Once the coils of a 400 V servo motor are wound, each of its twelve slots needs a piece that shuts the mouth and keeps apart the two coils inside, which may belong to different phases. The mouth is 3 mm wide and the core 50 mm long. A liner 56 mm long and 0.25 mm thick covers the slot and the backs of the two tooth shoes beside the mouth, 4.8 mm wide on each. Measured along a tooth from the core's axis, the liner's surface lies at 42.75 mm there and at 52.75 mm on the slot bottom; the coils begin at 43.25 mm. Between the coils a lane 2.32 mm wide stays free. The piece goes in from one end, before the winding is dipped in varnish, and sees 155 °C. The yearly need is 144,000.

The section is the same from end to end, so it is extruded and cut to length. PPSU stays stiff at 155 °C.

The section is a T. Its wings are 0.5 mm thick, which is all the room between liner and coils. They span about 11.5 mm and so lap each side of the 3 mm mouth by more than 4 mm; no wire can slip out toward the rotor.

The web is 0.8 mm thick and stands in the middle of the 2.32 mm lane, which leaves 0.76 mm on each side for uneven turns. It ends 0.1 mm short of the liner on the slot bottom, so it parts the coils over their whole depth and still slides in.

At 62 mm the wedge stands 3 mm out of each end of the liner, so the phases are still parted where the wires leave the slot. The varnish then bonds it in place.

The part in build123d (millimetres):

```python
"""Slot wedge. Its wings shut the mouth and lap 4 over each lip of the liner; its web parts the two phases."""

import math
from build123d import *

TEETH = 12
SHEETS = 100
SHEET_T = 0.5
STACK_L = SHEETS * SHEET_T
SHOE_BACK = 42.5
SLOT_BOTTOM = 53
TOOTH_W = 10
SLOT_CORNER_R = 0.5
LINER_T, LINER_L = 0.25, STACK_L + 6  # the liner stands 3 out of each end of the core
WEDGE_T, WEDGE_WEB, WEDGE_L = 0.5, 0.8, LINER_L + 6
COIL_FROM, COIL_TO = SHOE_BACK + LINER_T + WEDGE_T, SLOT_BOTTOM - LINER_T - 0.1


def polar(r, angle):
    return r * math.cos(math.radians(angle)), r * math.sin(math.radians(angle))


def turned(point, angle):
    c, s = polar(1, angle)
    return point[0] * c - point[1] * s, point[0] * s + point[1] * c


def slot_side(x, gap):
    """The point at x along the first tooth that lies on the side of a gap in the middle of the slot."""
    return x, (x * math.sin(math.pi / TEETH) - gap / 2) / math.cos(math.pi / TEETH)


def other_side(points):
    """The same points on the far side of the slot, in the opposite order."""
    return [turned((x, -y), 360 / TEETH) for x, y in points[::-1]]


lip, tip = SHOE_BACK + LINER_T, TOOTH_W / 2 + SLOT_CORNER_R
side = [(lip, tip), (COIL_FROM, tip), slot_side(COIL_FROM, WEDGE_WEB), slot_side(COIL_TO, WEDGE_WEB)]
with BuildPart() as wedge:
    with BuildSketch():
        Polygon(slot_side(lip, 0), *side, *other_side(side), align=None)
    extrude(amount=WEDGE_L / 2, both=True)

result = wedge.part
```
